The ends of a ride-on's handlebar need blunting, and the child's hands must not slide off them.

- Bar: 18 mm across, stepping down at a shoulder to a tenon 15.9 mm across and 25.1 mm long, with a few shallow glue grooves.
- Room: no more than 50 mm outward from that shoulder, to stay within the width of the wheels below.
- Must stay on under a 90 N pull along the bar.
- If it ever came loose, it must not pass a ring of 44.5 mm bore.
- Users are 1 to 3 years old and will put it in their mouths.
- Two per toy, 60,000 a year.

The ring sets the size: a 45 mm sphere will not pass 44.5 mm. The margin is small, so the lathe must not turn it undersize. It takes up 43 of the 50 mm allowed.

Beech rod is drilled, formed and parted in one chucking, then painted. The sphere is cut flat 20.6 mm from its centre, where it is just 18 mm across. The flat therefore meets the bar's shoulder with no step for a finger to find.

One blind 16 mm bore, 27.6 mm deep, takes the tenon with 0.1 mm for glue and 2.5 mm spare at the bottom. Beyond the bore 15.5 mm of solid wood remains. The tenon offers some 1,250 mm² of surface; even if the grooves cost a third of that, 90 N loads the glue by about 0.1 MPa.

CAD program (FreeCAD, mm):

```python
"""Ball. The bore opens toward +z."""

from math import asin, degrees, sqrt

import FreeCAD as App
import Part
from FreeCAD import Vector

BAR_D = 18
BALL_D = 45
BALL_BORE = 16
BALL_BORE_PAST = 7
BALL_MOUTH = sqrt(BALL_D**2 - BAR_D**2) / 2

mouth_angle = degrees(asin(BALL_MOUTH / (BALL_D / 2)))
ball = Part.makeSphere(
    BALL_D / 2, Vector(0, 0, 0), Vector(0, 0, 1), -90, mouth_angle, 360
)
bore = Part.makeCylinder(
    BALL_BORE / 2, BALL_MOUTH + BALL_BORE_PAST, Vector(0, 0, -BALL_BORE_PAST)
)
ball = ball.cut(bore)

result = ball
Part.show(result)
```
